At the elbow of a lifting arm, an upright spindle has to carry a forearm above and a brake disc below; this part joins the three. The spindle ends in a flat face 56 mm across, with a centring stub of 13.9 mm, 8 mm high, and six M10 threads on a 40 mm circle. The forearm's flange is 160 mm across and 14 mm thick, with a 60 mm bore, a recess 66 mm wide and 4 mm deep in its underside, and six M10 clearance holes on a 130 mm circle, at 45, 90 and 135 degrees to either side of the forearm. The disc has eight M6 countersunk holes on a 140 mm circle and a bore of 80 mm. Forearm and load tilt the joint with 0.8 kN m, and the brake holds 145 N m. Annual need: 120.

Three bolt circles share one plate, so this is a disc 160 mm across and 16 mm thick. It is laser-cut from S355, then turned on both sides so that forearm and brake disc run true to the spindle.

A 14 mm bore fits the spindle's stub. On top, a spigot of 65.9 mm, 3 mm high, centres the forearm in its recess. The spindle's screws go in from above. Their heads stand on that spigot inside the flange's 60 mm bore and end 13 mm up, just below the flange's top.

The small circle is the hard-worked one: 4 x 800 / (6 x 0.04) = 13 kN on the worst screw, about half of what an M10 of class 8.8 can be preloaded to. The outer holes are threads, M10 for the forearm and M6 for the disc. The M6 threads lie 22.5 degrees from the nearest M10, so the two rings don't meet.

CAD program (CadQuery, mm):

```python
"""Elbow hub."""

import math
import cadquery as cq

CLEAR = {4: 4.5, 5: 5.5, 6: 6.6, 8: 9, 10: 11, 12: 13.5}
LEAD = 1  # lead-in chamfers
SLIP = 0.1  # play of a pilot, off the shaft
DISC_PCD = 140
HUB_D = 160
HUB_T = 16
HUB_PCD = 130
ELBOW_PILOT = 14
ELBOW_PCD = 40
HUB_SPIGOT = 66
HUB_SPIGOT_H = 3


def polar(r, *angles):
    return [(r * math.cos(math.radians(a)), r * math.sin(math.radians(a))) for a in angles]


def circle_of(pcd, count, start=0):
    return polar(pcd / 2, *[start + 360 * k / count for k in range(count)])


SPINDLE_SCREWS = circle_of(ELBOW_PCD, 6, 30)
DISC_SCREWS = circle_of(DISC_PCD, 8, 22.5)
ROOT_BOLTS = polar(HUB_PCD / 2, 45, 90, 135, 225, 270, 315)

hub = (
    cq.Workplane("XY")
    .circle(HUB_D / 2)
    .extrude(HUB_T)
    .faces(">Z")
    .workplane()
    .circle((HUB_SPIGOT - SLIP) / 2)
    .extrude(HUB_SPIGOT_H)
    .faces(">Z")
    .edges()
    .chamfer(LEAD / 2)
    .faces(">Z")
    .workplane()
    .hole(ELBOW_PILOT)
    .edges(cq.selectors.RadiusNthSelector(0))
    .chamfer(LEAD)
)

hub = (
    hub.faces(">Z")
    .workplane(origin=(0, 0, 0))
    .pushPoints(SPINDLE_SCREWS)
    .hole(CLEAR[10])
    .pushPoints(ROOT_BOLTS)
    .hole(10)
    .pushPoints(DISC_SCREWS)
    .hole(6)
)

result = hub
```
